The trim arm on a robot's left side is a hollow plastic shell in two halves. Its forearm gets a separate cover in a contrasting colour on the outer side.

- Coordinates: robot's centre on the floor, left -x, front -y.
- The arm's outer half is a smooth oval. It bulges 18 mm from the arm's seam at z 850, where it runs from y -59 to 16. At z 760 it bulges 10 mm, from y -80 to -17.
- The hand ends at z 731, and the shoulder pad's outline begins at z 970. The cover stays between them.
- The outer half has two 7 mm holes, at (y, z) = (-21, 856) and (-38, 796). Screws of 2.9 mm, thread-forming, come through the inner half on the same axes. Their seats lie on the seam, at x -158.7 and -147.
- No screw may show.
- It only meets passing knocks. We need 2,000 a year.

The cover has to follow a curved arm closely and hide its screws. I mould it in PC-ABS and paint it in its own colour, which avoids masking a two-colour arm.

It is a 2 mm shell that copies the arm's surface at a distance of 0.3 mm. The gap keeps two painted faces from rubbing and takes up small errors in both mouldings. The edges slant at hand and elbow, between about z 748 and 907, clear of the shoulder pad.

Two bosses, 5.8 mm across at their ends, pass through the 7 mm holes in the arm's outer half and end at the seam. The screws from the inner half pull them down there. Nothing shows outside.

The cover ends at the arm's seam and wraps round no further, so it leaves a mould that opens straight outward.

The part in FreeCAD (millimetres):

```python
"""Forearm cover left."""

import math
import FreeCAD as App
import Part
from FreeCAD import Vector

FRONT = Vector(0, -1, 0)
RIGHT = Vector(1, 0, 0)
DRAFT = 0.7
PILOT = {2.2: 1.75, 2.9: 2.3, 3.5: 2.8}  # for thread-forming screws
ARM = [(731, 4, -70, -42, -56, 0.2, 0.2, 128), (739, 7, -79, -29, -54, 0.26, 0.26, 130), (760, 10, -80, -17, -48, 0.3, 0.3, 136),
       (800, 15, -71, -1, -36, 0.3, 0.3, 148), (850, 18, -59, 16, -22, 0.3, 0.3, 158), (900, 18, -52, 25, -14, 0.3, 0.3, 162),
       (960, 18, -52, 25, -14, 0.3, 0.3, 163), (1000, 16, -52, 25, -14, 0.3, 0.3, 165), (1028, 12, -47, 25, -11, 0.28, 0.28, 168),
       (1049, 8, -26, 24, -1, 0.24, 0.24, 172), (1068, 4, -1, 21, 10, 0.2, 0.2, 177)]
FOREARM_WALL = 2
FOREARM = [(-100, 776), (0, 740), (50, 740), (50, 897), (-8, 907, 20), (-100, 884)]
FOREARM_SCREWS = [(-21, 856), (-38, 796)]


def polar(radius, degrees):
    return radius * math.cos(math.radians(degrees)), radius * math.sin(math.radians(degrees))


def outline(corners, x):
    """A face at x through corners (y, z, radius)."""
    points = [Vector(x, c[0], c[1]) for c in corners]
    runs = []
    for k, corner in enumerate(corners):
        point = points[k]
        if len(corner) < 3:
            runs.append([point])
            continue
        into = (point - points[k - 1]).normalize()
        onward = (points[(k + 1) % len(points)] - point).normalize()
        radius = corner[2]
        half = into.getAngle(onward) / 2
        cut = radius * math.tan(half)
        middle = point + (onward - into).normalize() * (radius / math.cos(half) - radius)
        runs.append([point - into * cut, middle, point + onward * cut])
    edges = []
    for run, following in zip(runs, runs[1:] + runs[:1]):
        if len(run) == 3:
            edges.append(Part.Arc(*run).toShape())
        edges.append(Part.LineSegment(run[-1], following[0]).toShape())
    return Part.Face(Part.Wire(edges))


def row_at(rows, z):
    """The row at height z, on curves that never overshoot the given rows."""
    steps = [b[0] - a[0] for a, b in zip(rows, rows[1:])]
    rates = [[(v - u) / h for u, v in zip(a, b)] for a, b, h in zip(rows, rows[1:], steps)]
    slopes = [rates[0], *([2 * p * q / (p + q) if p * q > 0 else 0 for p, q in zip(a, b)] for a, b in zip(rates, rates[1:])), rates[-1]]
    k = max(0, min(sum(r[0] <= z for r in rows) - 1, len(steps) - 1))
    h, t = steps[k], (z - rows[k][0]) / steps[k]
    return [(1 + 2 * t) * (1 - t) ** 2 * a + t * (1 - t) ** 2 * h * p + t * t * (3 - 2 * t) * b + t * t * (t - 1) * h * q
            for a, b, p, q in zip(rows[k], rows[k + 1], slopes[k], slopes[k + 1])]


def on_row(row, turn):
    z, half, front, back, widest, full_front, full_back, middle = row
    c, s = polar(1, turn)
    full = (full_front + full_back) / 2 + (full_back - full_front) / 2 * s
    v = s * (1 + full * c * c)
    return Vector(middle + half * c * (1 + full * s * s), widest + (back - front) / 2 * v + ((back + front) / 2 - widest) * v * v, z)


def closed(points):
    curve = Part.BSplineCurve()
    curve.interpolate(Points=points, PeriodicFlag=True, Parameters=[float(j) for j in range(len(points) + 1)])
    return Part.Wire([curve.toShape()])


def arm(inset=0):
    """The right arm; its sections crowd toward hand and shoulder."""
    low, high = ARM[0][0] + max(inset, 0), ARM[-1][0] - max(inset, 0)
    wires = []
    for k in range(26):
        z = low + (high - low) * (0.3 * k / 25 + 0.35 * (1 - math.cos(math.pi * k / 25)))
        row, above, below = (row_at(ARM, z + step) for step in (0, 2, -2))
        lean = lambda i: inset * math.hypot(1, (above[i] - below[i]) / 4)
        row[1:4] = row[1] - lean(7), row[2] + lean(2), row[3] - lean(3)
        wires.append(closed([on_row(row, 180 + 18 * j) for j in range(20)]))
    return Part.makeLoft(wires, True, False, False, 8)


def arm_inboard(shift=0):
    """All that lies inboard of the seam between an arm's shells."""
    points = [Vector(row_at(ARM, min(max(z, ARM[0][0] - 4), ARM[-1][0] + 4))[7] + shift, 150, z)
              for z in range(ARM[0][0] - 45, ARM[-1][0] + 60, 15)]
    seam = Part.BSplineCurve()
    seam.interpolate(Points=points)
    corners = [points[-1], Vector(40, 150, points[-1].z), Vector(40, 150, points[0].z), points[0]]
    face = Part.Face(Part.Wire([seam.toShape(), *Part.makePolygon(corners).Edges]))
    return face.extrude(FRONT * 350)


def core_pin(at, diameter, length):
    """A drafted blind hole that has its diameter at the seat."""
    slope = math.tan(math.radians(DRAFT))
    return Part.makeCone(diameter / 2 + slope, diameter / 2 - length * slope, length + 1, at - RIGHT, RIGHT)


def boss(at, screw=3.5, length=50):
    """A cored boss for a thread-forming screw, from its end face back to the wall."""
    post = Part.makeCone(screw, screw + length * math.tan(math.radians(DRAFT)), length, at, RIGHT)
    return post.cut(core_pin(at, PILOT[screw], length + 1))


def arm_seats(table):
    return [Vector(row_at(ARM, z)[7], y, z) for y, z in table]


def make_forearm_cover_right():
    cover = arm(-FOREARM_WALL - 0.3)
    cover = cover.common(outline(FOREARM, 100).extrude(RIGHT * 100))
    cover = cover.cut(arm_inboard(0.15))
    cover = cover.cut(arm(-0.3))
    limit = arm(-1.3)
    bosses = [boss(at, 2.9).common(limit) for at in arm_seats(FOREARM_SCREWS)]
    return cover.multiFuse(bosses).removeSplitter()


piece = make_forearm_cover_right()

result = piece.mirror(Vector(0, 0, 0), RIGHT)
Part.show(result)
```
